A conveyor is tied to the robot's base through a small rectangular frame, screwed flat onto the deck. Two bars running across the machine take the screws; your piece joins them at each side.

The bars are square tube, 25 × 25 × 2 mm, lying on the deck with their middle lines 225 mm apart. At each end they are cut at 45° in the plane of the deck. The frame's corners must be closed against dirt and have no step that catches a broom. A person leaning hard on the conveyor pushes with about 500 N, shared by the two sides. The frame is welded, then coated. 600 pieces a year.

To meet the bars without a step, I use the same 25 × 25 × 2 mm S235 tube and saw both ends at 45°. The mitres close the tube at each corner, so no end caps are needed and the weld runs round the whole section. Its bead is then ground flush: underneath, so that the frame lies flat on the deck, and on the top and the outer corner, so that no broom catches.

The length is 225 mm on the middle line, which makes 250 mm along the outer face and 200 mm along the inner. Half of a 500 N push is 250 N along a section of nearly 180 mm², about 1.4 MPa, so strength decides nothing here. The screws are all in the bars, so this piece has no holes: two saw cuts finish it.

The part in CadQuery (millimetres):

```python
"""Dock end. Here the tube runs along z, from one bar's middle line at z = 0 to the other's; on the deck, y points up and the long outer face looks along +x."""

import cadquery as cq

DOCK_L = 250
DOCK_TUBE = 25

DOCK_SHORT = DOCK_L - DOCK_TUBE
DOCK_WALL = 2
w = DOCK_TUBE
h = DOCK_TUBE
wall = DOCK_WALL
length = DOCK_SHORT

extra = w
bore = (
    cq.Workplane("XY", origin=(0, 0, -extra))
    .rect(w - 2 * wall, h - 2 * wall)
    .extrude(length + 2 * extra)
    .edges("|Z")
    .fillet(0.5 * wall)
)
mitres = (
    cq.Workplane("XZ")
    .polyline([(-w, w), (w, -w), (w, length + w), (-w, length - w)])
    .close()
    .extrude(h, both=True)
)
piece = (
    cq.Workplane("XY", origin=(0, 0, -extra))
    .rect(w, h)
    .extrude(length + 2 * extra)
    .edges("|Z")
    .fillet(1.5 * wall)
    .cut(bore)
    .intersect(mitres)
)

result = piece
```
